Last shaft of a meat grinder's gearbox. It turns the removable auger at 165 rpm. One per machine, 3,000 a year.

Datum: the front face of the front bearing.
- Front bearing 40 × 62 × 12 mm, from 0 to 12 mm behind; fitted from the front.
- Gear wheel, 28 mm bore, 26 mm wide, 17 to 43 mm behind, with an 8 × 7 × 25 mm key sunk 4 mm.
- A loose spacer, then a 25 × 47 × 12 mm bearing, 61 to 73 mm behind.
- Lip seal for a 35 mm shaft, 18 to 25 mm ahead.
- The auger's tail is a 22.6 mm square with corners turned to 28.6 mm. Its tip comes to 8 mm ahead, and the square ends 36 mm ahead. It is pushed in blind, daily.
- Another part begins 37 mm ahead.
- 85 N m either way; 217 in a stall.
- Oil behind the seal, meat juice before it.

Juice reaches the nose, the seal needs a hard land and the auger's square rubs in its socket every day. Hardened 420 stainless answers all three.

From a 45 mm collar the shaft steps down both ways: 40 mm for the bearing and 35 for the seal in front, 28 for the wheel and 25 for the rear bearing behind. Bearing and wheel each bear on the collar. Because the seal's land is smaller than the bearing's seat, the bearing passes over it without scratching it. A 20 degree cone leads the seal's lip on.

The socket is a 23 mm square, 28 mm deep, with corners at 29 mm. It is broached, so a relief 29.5 mm across lies behind it for the broach to run out. That is the thinnest tube, 35 mm outside: 85 N m gives 20 MPa there and a stall 52. A 45 degree mouth finds the tail when the auger is pushed in blind.

Bearing seats and land are ground after hardening.

The model, in FreeCAD:

```python
"""Output shaft. z points forward, and the datum, the front bearing's front face, is at z = -26."""

from math import radians, tan

import FreeCAD as App
import Part
from FreeCAD import Vector

OUTPUT_BEARING, TAIL_BEARING, LAY_BEARING = (40, 62, 12), (25, 47, 12), (17, 40, 12)  # 6908, 6005, 6203
PRESS = 0.01
WHEEL_GRIP = 0.03
BEARING_FRONT = -26
REAR_BEARINGS = -87
OUTPUT_WHEEL_FRONT, OUTPUT_WHEEL_W, OUTPUT_SEAT, OUTPUT_COLLAR, SHAFT_NOSE = -43, 26, 28, 45, 8
SEAL_LAND = 35
SEAL_LEAD = (3, 4)
OUTPUT_WHEEL_BACK = OUTPUT_WHEEL_FRONT - OUTPUT_WHEEL_W
OUTPUT_KEY = (8, 7, 25, 4)
DRIVE = 23
DRIVE_CORNERS = 29
SOCKET_L, SOCKET_PILOT, SOCKET_RELIEF_D, SOCKET_RELIEF = 28, 23.5, 29.5, 5  # the broach runs out into the relief


def turned(*profile):
    """A solid of revolution from corners (diameter, z)."""
    points = [Vector(d / 2, 0, z) for d, z in profile]
    face = Part.Face(Part.makePolygon(points + points[:1]))
    return face.revolve(Vector(0, 0, 0), Vector(0, 0, 1), 360)


def stepped(steps, z0, nose=(2, 1)):
    """The outline of a shaft from (diameter, end) steps, chamfered at both ends."""
    ends = [z0] + [z for _, z in steps]
    corners = [p for (d, z), start in zip(steps, ends) for p in ((d, start), (d, z))]
    (d0, _), (d1, z1) = corners[0], corners[-1]
    return [(d0 - 2, z0), (d0, z0 + 1), *corners[1:-1], (d1, z1 - nose[1]), (d1 - nose[0], z1)]


SHAFT_BACK = REAR_BEARINGS - LAY_BEARING[2]
OUTPUT_STEPS = [(TAIL_BEARING[0] + PRESS, OUTPUT_WHEEL_BACK + 0.3), (OUTPUT_SEAT + WHEEL_GRIP, OUTPUT_WHEEL_FRONT),
                (OUTPUT_COLLAR, BEARING_FRONT - OUTPUT_BEARING[2]), (OUTPUT_BEARING[0] + PRESS, BEARING_FRONT), (SEAL_LAND, SHAFT_NOSE)]
OUTPUT_KEY_Z = OUTPUT_WHEEL_FRONT - OUTPUT_WHEEL_W / 2

SOCKET_FLOOR = SHAFT_NOSE - SOCKET_L - SOCKET_RELIEF
SOCKET_MOUTH = [(SOCKET_RELIEF_D, SHAFT_NOSE), (SOCKET_PILOT, SHAFT_NOSE - (SOCKET_RELIEF_D - SOCKET_PILOT) / 2)]
SOCKET_BORE = [
    (SOCKET_PILOT, SOCKET_FLOOR + SOCKET_RELIEF),
    (SOCKET_RELIEF_D, SOCKET_FLOOR + SOCKET_RELIEF),
    (SOCKET_RELIEF_D, SOCKET_FLOOR),
    (SOCKET_PILOT, SOCKET_FLOOR),
    (SOCKET_PILOT, SOCKET_FLOOR - 1),
    (0, SOCKET_FLOOR - 1 - SOCKET_PILOT / 2 / tan(radians(140 / 2))),  # the drill's point
]

drive = Part.makeBox(DRIVE, DRIVE, SOCKET_L, Vector(-DRIVE / 2, -DRIVE / 2, SHAFT_NOSE - SOCKET_L)).common(
    Part.makeCylinder(DRIVE_CORNERS / 2, SOCKET_L, Vector(0, 0, SHAFT_NOSE - SOCKET_L))
)

key_x = OUTPUT_SEAT / 2 - OUTPUT_KEY[3]
key_r = OUTPUT_KEY[0] / 2
key_back = OUTPUT_KEY_Z - OUTPUT_KEY[2] / 2
key_front = OUTPUT_KEY_Z + OUTPUT_KEY[2] / 2
a, b = Vector(key_x, -key_r, key_back + key_r), Vector(key_x, -key_r, key_front - key_r)
c, d = Vector(key_x, key_r, key_front - key_r), Vector(key_x, key_r, key_back + key_r)
key_outline = Part.Wire([
    Part.LineSegment(a, b).toShape(),
    Part.Arc(b, Vector(key_x, 0, key_front), c).toShape(),
    Part.LineSegment(c, d).toShape(),
    Part.Arc(d, Vector(key_x, 0, key_back), a).toShape(),
])
key = Part.Face(key_outline).extrude(Vector(OUTPUT_KEY[1], 0, 0))

# turned by 45 degrees, the seam lies in a corner of the drive and clear of the key
shaft = (
    turned((0, SHAFT_BACK), *stepped(OUTPUT_STEPS, SHAFT_BACK, SEAL_LEAD), *SOCKET_MOUTH, *SOCKET_BORE)
    .rotated(Vector(0, 0, 0), Vector(0, 0, 1), 45)
    .cut(drive)
    .cut(key)
)

result = shaft
Part.show(result)
```
